Dry housing for a pool robot's motors, 3 m under water, 5,000 a year. Datum: robot's middle, z from the ground, mm.

- Pump motor, upright at the centre: 70 x 92, face z 165.5. Its 32 mm seal housing passes the roof near z 174. Pump plate (z 170) and shroud (z 190) screw on at x ±30, y ±26.
- Gear motors along x at z 90: 42 x 103, faces x ±140. End caps: spigot 59.7, seat x ±152, screws 28.5 off centre both ways.
- Lid from below at z 42, with gasket and 16 screws.
- Hull posts below, x ±96, y ±47.5: 4.2 mm screws from above.
- M20 gland at x 66, entering downward at z 128.
- Cable, 11 thick, sloping 38° outward and down: two clamps, x 123, z 180.2 and x 136, z 170; screws y ±12. Pull 220 N.
- Filter panels need support at x ±34, from y ±55.9 at z 42 to y ±54.6 at z 169.

The box follows its motors: a low body 286 x 84 mm for the gear motors, up to z 128, and a tower for the pump motor. PP with 30 % glass is stiff, takes up little water and resists chlorine. It is injection-moulded, open downward, with a slide for each end's collar.

At 3 m the pressure is 30 kPa. On an 86 mm high side wall of 3.5 mm that gives about 0.5 x 0.03 x 86² / 3.5² = 9 MPa. Two upright fins on each long side stiffen it, and the filter panels lean on them. Ribs tie the screw bosses to the wall, so the flange stays flat along the gasket.

A thickened ring in the roof centres the seal housing, and with it the motor.

The clamps stand 42 to 52 mm above the low roof, so a pull wants to tip them. Two saddles therefore stand between two cheeks 3.8 mm thick, which run along the pull, and a cross rib spreads the force over the roof. The clamp posts are cored from below to avoid sinks.

The part in build123d (millimetres):

```python
"""Motor box."""

import math
from functools import cache
from build123d import *

DRAFT, LEAST_DRAFT = 0.75, 0.6
STEP_LEAN = 5  # from a mould's pull, where its parting steps and steel shuts on steel
PILOT = {2.9: 2.3, 3.5: 2.8, 4.2: 3.3}  # core holes of the thread-forming screws
CLEAR = {2.9: 3.2, 3: 3.4, 3.5: 3.9, 4: 4.5, 4.2: 4.6}
RIB_R = 1  # at the roots of ribs; corners between walls have half the wall
DRIVE_Z = 90
PANEL_WINDOW = (63, 76)
PANEL_BAR = 5
BOX_X, BOX_Y, BOX_R, BOX_WALL = 143, 42, 8, 3.5
BOX_Z, SHOULDER_Z, TOWER_Z, TOWER_X, TOWER_R = 42, 128, 176.5, 43, 6
FLANGE_T, FLANGE_OUT, FLANGE_SCREW_OUT = 4, 10.5, 5.5
BOX_SCREWS = [(x, s * (BOX_Y + FLANGE_SCREW_OUT)) for s in (1, -1) for x in (-118, -59, 0, 59, 118)] + [(s * 144.5, t * 43.5) for s in (1, -1) for t in (1, -1)]
END_SCREWS = [(s * (BOX_X + FLANGE_SCREW_OUT), 0) for s in (1, -1)]
BOX_FEET = (96, BOX_Y + FLANGE_SCREW_OUT)
FIN_X, FIN_Y, FIN_TOP, FIN_W = (PANEL_WINDOW[0] + PANEL_BAR) / 2, 55.7, 169.5, 4.2  # the mesh panel's ribs lean on the fins
FIN_R, FLANGE_R, BOSS_R = 1.5, 1.2, 0.8  # at their roots; more would leave a lump where fin, wall and flange meet
COLLAR_X = 152
COLLAR_D = 60
CAP_SCREW = 28.5
GLAND_X, CLAMP_X, CLAMP_SCREW_Y, CLAMP_BORE, CLAMP_PILOT = 66, (123, 136), 12, 9.8, 18
CHEEK_X, CHEEK_T = (93, 141), 3.8  # they brace the cable's saddles along its pull
CABLE_BEND = 34
CABLE_SLOPE = 38
PLATE_T = 2
PUMP_Z = 165.5
HOUSING_FLANGE = (58, 2.5)
HOUSING_D = 32
ROOF_BORE_Z = (170.5, 177.5)
PUMP_PLATE_Z = PUMP_Z + HOUSING_FLANGE[1]
TOWER_SCREWS = (30, 26)
SHROUD_Z = (190, 213.7)


def tan(degrees):
    return math.tan(math.radians(degrees))


def four(x, y):
    return [(x, y), (-x, y), (-x, -y), (x, -y)]


def post(d, start, end, draft=DRAFT):
    """A round boss or core pin along z: d across at start, and slimmer by its draft towards end."""
    slim = d / 2 - abs(end - start) * tan(draft)
    with BuildPart() as part:
        with BuildSketch(Plane.XZ):
            Polygon((0, start), (d / 2, start), (slim, end), (0, end), align=None)
        revolve(axis=Axis.Z)
    return part.part


def pad(x0, x1, y0, y1, start, end, r=0, draft=DRAFT):
    """A rectangular rib, lug or pocket along z: of full size at start, and slimmer by its draft towards end."""
    with BuildPart() as part:
        with BuildSketch(Plane.XY.offset(start)):
            with Locations(((x0 + x1) / 2, (y0 + y1) / 2)):
                RectangleRounded(x1 - x0, y1 - y0, r) if r else Rectangle(x1 - x0, y1 - y0)
        extrude(amount=end - start, taper=draft)
    return part.part


def turned(*profile):
    """A body of revolution about z, from (radius, z) corners."""
    with BuildPart() as part:
        with BuildSketch(Plane.XZ):
            Polygon(*profile, align=None)
        revolve(axis=Axis.Z)
    return part.part


def pilot(screw, mouth, end):
    """The core hole of a thread-forming screw, with its lead-in."""
    r, way = PILOT[screw] / 2, math.copysign(1, end - mouth)
    return turned((0, mouth), (r + 0.45, mouth), (r + 0.04, mouth + 0.5 * way), (r + 0.04 - abs(end - mouth) * tan(LEAST_DRAFT), end), (0, end))


def lead_in(d, mouth, way, size=0.5):
    """The chamfer at the mouth of a bore that runs on along way."""
    return turned((0, mouth), (d / 2 + size, mouth), (d / 2 - 0.1, mouth + way * (size + 0.1)), (0, mouth + way * (size + 0.1)))


def notches(body, where=lambda at: True, longer=0):
    """The edges in which two faces make a sharp inside corner, chosen by their middles and their length."""
    sides = {}
    for face in body.faces():
        for edge in face.edges().filter_by(lambda edge: edge.length > longer and where(edge @ 0.5)):
            sides.setdefault(edge, []).append((face.normal_at(edge @ 0.5), edge % 0.5))
    return ShapeList(edge for edge, ((normal, way), *other) in sides.items() if other and normal.cross(other[0][0]).dot(way) < -0.5)


GLAND_TOP = SHOULDER_Z + 27
LOOP_END = (GLAND_X + CABLE_BEND * (1 + math.sin(math.radians(CABLE_SLOPE))), GLAND_TOP + CABLE_BEND * math.cos(math.radians(CABLE_SLOPE)))
CLAMPS = [(x, 0, round(LOOP_END[1] - (x - LOOP_END[0]) * tan(CABLE_SLOPE), 1)) for x in CLAMP_X]


@cache
def box_body(wall=0):
    x, y, step, tower, top = BOX_X - wall, BOX_Y - wall, SHOULDER_Z - wall, TOWER_X - wall, TOWER_Z - wall
    half = [(x + 1, BOX_Z), (x + 1, step), (tower, step), (tower - (top - step) * tan(DRAFT), top)]
    with BuildPart() as body:
        with BuildSketch(Plane.XZ) as side:
            Polygon(*half, *[(-a, z) for a, z in half[::-1]], align=None)
            fillet(side.vertices().filter_by(lambda corner: abs(corner.X) < x and corner.Y < top - 1), BOX_WALL / 2 + wall)
            fillet(side.vertices().group_by(Axis.Y)[-1], TOWER_R - wall)
        extrude(amount=y + 1, both=True)
        add(pad(-x, x, -y, y, BOX_Z, top + 1, r=BOX_R - wall), mode=Mode.INTERSECT)
        fillet(body.faces().sort_by(Axis.Z)[-1].edges().filter_by(Axis.X), 1.5 * BOX_WALL - wall)  # runs on round tower and shoulders
    return body.part


def box_outline(grow):
    with BuildSketch() as outline:
        RectangleRounded(2 * (BOX_X + grow), 2 * (BOX_Y + grow), BOX_R + grow)
    return outline.sketch


def cable_groove(d, way):
    """A U along the cable's slope, about the origin, open upward (way 1) or downward (-1)."""
    slope, mouth = math.radians(CABLE_SLOPE), d / 2 + 12 * tan(STEP_LEAN)
    with BuildPart() as groove:
        with BuildSketch(Plane((0, 0, 0), (0, 1, 0), (math.cos(slope), 0, -math.sin(slope)))):
            Circle(d / 2)
            Polygon((-d / 2, 0), (d / 2, 0), (mouth, 12 * way), (-mouth, 12 * way), align=None)
        extrude(amount=22, both=True)
    return groove.part


def cable_anchor():
    """Two saddles between two cheeks, for a pull of 220 N on the cable."""
    (toe, heel), (upper, lower), root = CHEEK_X, CLAMPS, SHOULDER_Z - 3
    with BuildPart(mode=Mode.PRIVATE) as cheek:
        with BuildSketch(Plane.XZ):
            Polygon((toe, root), (heel, root), (lower[0] + 2.5, lower[2] - 2), (upper[0] - 2.5, lower[2] - 2), (toe, SHOULDER_Z + 4.2), align=None)
        extrude(amount=CHEEK_T, both=True)
        add(pad(toe - 2, heel + 2, -CHEEK_T / 2, CHEEK_T / 2, root, upper[2]), mode=Mode.INTERSECT)
    with BuildPart() as anchor:
        with Locations((0, CLAMP_SCREW_Y), (0, -CLAMP_SCREW_Y)):
            add(cheek.part)
        add(pad(toe - 1, toe + 2, 9 - BOX_Y, BOX_Y - 9, root, SHOULDER_Z + 7.5))  # spreads their pull over the roof
        for x, _, z in CLAMPS:
            add(pad(x - 2, x + 2, 2 - CLAMP_SCREW_Y, CLAMP_SCREW_Y - 2, root, z - 0.5))
            with Locations((x, CLAMP_SCREW_Y), (x, -CLAMP_SCREW_Y)):
                add(post(8, root, z, LEAST_DRAFT))
                add(pilot(3.5, z, z - CLAMP_PILOT), mode=Mode.SUBTRACT)
        add(Pos(*[(a + b) / 2 for a, b in zip(upper, lower)]) * cable_groove(CLAMP_BORE, 1), mode=Mode.SUBTRACT)
    return anchor.part


flange, ceiling, plate = BOX_Z + FLANGE_T, TOWER_Z - BOX_WALL, PUMP_PLATE_Z + PLATE_T
with BuildPart() as box:
    add(box_body())
    with PolarLocations(0, 2):
        add([pad(x - FIN_W / 2, x + FIN_W / 2, BOX_Y - 6, FIN_Y, BOX_Z, FIN_TOP, draft=LEAST_DRAFT) for x in (FIN_X, -FIN_X)])
    with BuildPart(mode=Mode.PRIVATE) as rib:  # ties a screw's boss to the wall
        with BuildSketch(Plane.XZ):
            Polygon((-8.5, BOX_Z), (-2.5, BOX_Z), (-2.7, BOX_Z + 14), (-4.4, BOX_Z + 50), (-8.5, BOX_Z + 50), align=None)
        extrude(amount=2, both=True)
        add(pad(-10, 0, -1.45, 1.45, BOX_Z, BOX_Z + 56), mode=Mode.INTERSECT)
    outward = lambda x, y: math.degrees(math.atan2(math.copysign(1, y), math.copysign(abs(x) > BOX_X, x)))
    with Locations(*[Pos(x, y) * Rot(0, 0, outward(x, y)) for x, y in BOX_SCREWS]):
        add(rib.part)
    fillet(notches(box), FIN_R)
    extrude(Plane.XY.offset(BOX_Z) * box_outline(FLANGE_OUT), amount=FLANGE_T, taper=DRAFT)
    fillet(notches(box, lambda at: abs(at.Z - flange) < 0.1), FLANGE_R)
    with Locations(*BOX_SCREWS):
        add(post(7.6, flange - 1, BOX_Z + 14))
    fillet(notches(box), BOSS_R)
    with BuildPart(mode=Mode.PRIVATE) as collar:
        with Locations(Plane.YZ * Pos(0, DRIVE_Z)):
            add(post(COLLAR_D + 8.8, BOX_X - 3, COLLAR_X))
            with Locations(*four(CAP_SCREW, CAP_SCREW)):
                add(post(7.8, BOX_X - 3, COLLAR_X))
            with PolarLocations(0, 4, 45):
                add(pad(COLLAR_D / 2 + 2, CAP_SCREW * math.sqrt(2) - 2.5, -1.2, 1.2, BOX_X - 3, COLLAR_X - 1))
            add(pad(-3.4, 3.4, flange - 1 - DRIVE_Z, -COLLAR_D / 2 - 2, BOX_X - 3, COLLAR_X))  # boss of the end screw
    with PolarLocations(0, 2):
        add(collar.part)
    add(box_body(BOX_WALL), mode=Mode.SUBTRACT)
    with Locations(*four(*TOWER_SCREWS)):  # the pump's plate hangs under these, and the shroud stands on them
        add(post(8, ceiling, plate))
        add(post(8, TOWER_Z, SHROUD_Z[0]))
        add([pilot(3.5, plate, plate + 8.5), pilot(3.5, SHROUD_Z[0], SHROUD_Z[0] - 9)], mode=Mode.SUBTRACT)
    add([post(HOUSING_D + 6, ceiling, ROOF_BORE_Z[0]), post(HOUSING_D + 6, TOWER_Z, ROOF_BORE_Z[1])])  # this bore centres the seal housing, and with it the motor
    fillet(notches(box, lambda at: abs(at.Z - ceiling) < 0.1, 100), BOX_WALL / 2)
    fillet(notches(box, lambda at: ceiling - 0.1 < at.Z < TOWER_Z + 0.1), RIB_R)
    add([post(HOUSING_D + 0.1, *ROOF_BORE_Z, 0), lead_in(HOUSING_D + 0.1, ROOF_BORE_Z[0], 1, 0.8)], mode=Mode.SUBTRACT)
    with Locations((GLAND_X, 0)):  # for the M20 x 1.5 gland
        add(post(20.2, SHOULDER_Z - BOX_WALL, SHOULDER_Z, 0), mode=Mode.SUBTRACT)
    add(cable_anchor())
    roots = notches(box, lambda at: GLAND_X < at.X < sum(CLAMP_X) / 2 + 0.5 and -0.1 < at.Z - SHOULDER_Z < 5)
    fillet(roots + notches(box, lambda at: at.X > GLAND_X and at.Z > SHOULDER_Z + 9, 20), RIB_R)
    for x, _, z in CLAMPS:  # the posts are cored, and a full wall is left under each screw's hole
        with Locations((x, CLAMP_SCREW_Y), (x, -CLAMP_SCREW_Y)):
            add(post(3.4, SHOULDER_Z - 1.5 * BOX_WALL, z - CLAMP_PILOT - BOX_WALL, LEAST_DRAFT), mode=Mode.SUBTRACT)
    with BuildPart(mode=Mode.PRIVATE) as port:
        with Locations(Plane.YZ * Pos(0, DRIVE_Z)):
            add([post(COLLAR_D, COLLAR_X, BOX_X - 8, LEAST_DRAFT), lead_in(COLLAR_D, COLLAR_X, -1, 0.3)])
            with Locations(*four(CAP_SCREW, CAP_SCREW)):
                add(pilot(3.5, COLLAR_X, BOX_X - 1.5))
    with PolarLocations(0, 2):
        add(port.part, mode=Mode.SUBTRACT)
    for screws, depth in ((BOX_SCREWS, 11.5), (END_SCREWS, 15)):
        with Locations(*screws):
            add(pilot(3.5, BOX_Z, BOX_Z + depth), mode=Mode.SUBTRACT)
    with Locations(*four(*BOX_FEET)):
        add(post(CLEAR[4.2], BOX_Z, flange, 0), mode=Mode.SUBTRACT)

result = box.part
```
